When a servo axis loses power, springs squeeze this rotor of its brake between a sliding armature and a fixed plate.

- Holding torque: 0.32 N m or more, from 66 N of spring force, dry on steel.
- Hub on the shaft: 15.0 mm square with R2.5 corners. The brake is slid over it by hand, and the disc must move freely along it.
- Turning play on the hub: under 1 degree in all.
- Between armature and plate: 3.0 mm with the brake shut, 3.12 mm open.
- Armature bore 11 mm, plate bore 20 mm.
- Three posts, 4 mm across, stand 15.5 mm from the axis.
- Open, it turns at up to 4,500 rpm without dragging for long.
- About 100 °C.
- One in each of 20,000 motors a year.

With two faces and 66 N, 0.32 N m needs friction x radius of 2.4 mm. A phenolic lining that never falls under 0.3 gives 66 x 2 x 0.3 x 11.2 mm = 0.44 N m, so the whole disc can be made of lining, without a steel core.

The outside is 26.4 mm, as large as the posts sensibly allow: they begin at 13.5 mm radius and the disc ends at 13.2. On the plate it bears from 10 to 13.2 mm radius, where 66 N is 0.28 MPa.

The blank is hot pressed, which is not accurate enough for gap and play. Both sides are therefore faced to 3.0 mm, and the square hole is broached to 15.06 mm. That is 0.03 mm a side on the hub, about 0.7 degrees of play in all, and the disc still slides.

A 0.4 mm chamfer on both edges of the hole leads it onto the hub. Between the chamfers, 3.6 mm of lining remains outside the hole's corners, near which the drive forces act.

CAD program (CadQuery, mm):

```python
"""Friction disc. With stock on its faces and in its hole, it is the pressing."""

import cadquery as cq

DISC_T = 3
DISC_D = 26.4
DISC_LEAD_IN = 0.4
HUB_AF = 15
HUB_CORNER_R = 2.5
HUB_PLAY = 0.06
stock = 0.0

across = HUB_AF + HUB_PLAY - 2 * stock
hub_hole = (
    cq.Workplane("XY")
    .workplane(offset=-stock)
    .rect(across, across)
    .extrude(DISC_T + 2 * stock)
    .edges("|Z")
    .fillet(HUB_CORNER_R - stock)
)
disc = (
    cq.Workplane("XY")
    .workplane(offset=-stock)
    .circle(DISC_D / 2)
    .extrude(DISC_T + 2 * stock)
    .cut(hub_hole)
)
# the rims of the hub hole; the outer rim is far longer than any of their edges
disc = (
    disc.faces("|Z")
    .edges()
    .filter(lambda e: e.Length() < DISC_D)
    .chamfer(DISC_LEAD_IN + 2 * stock)
)

result = disc
```
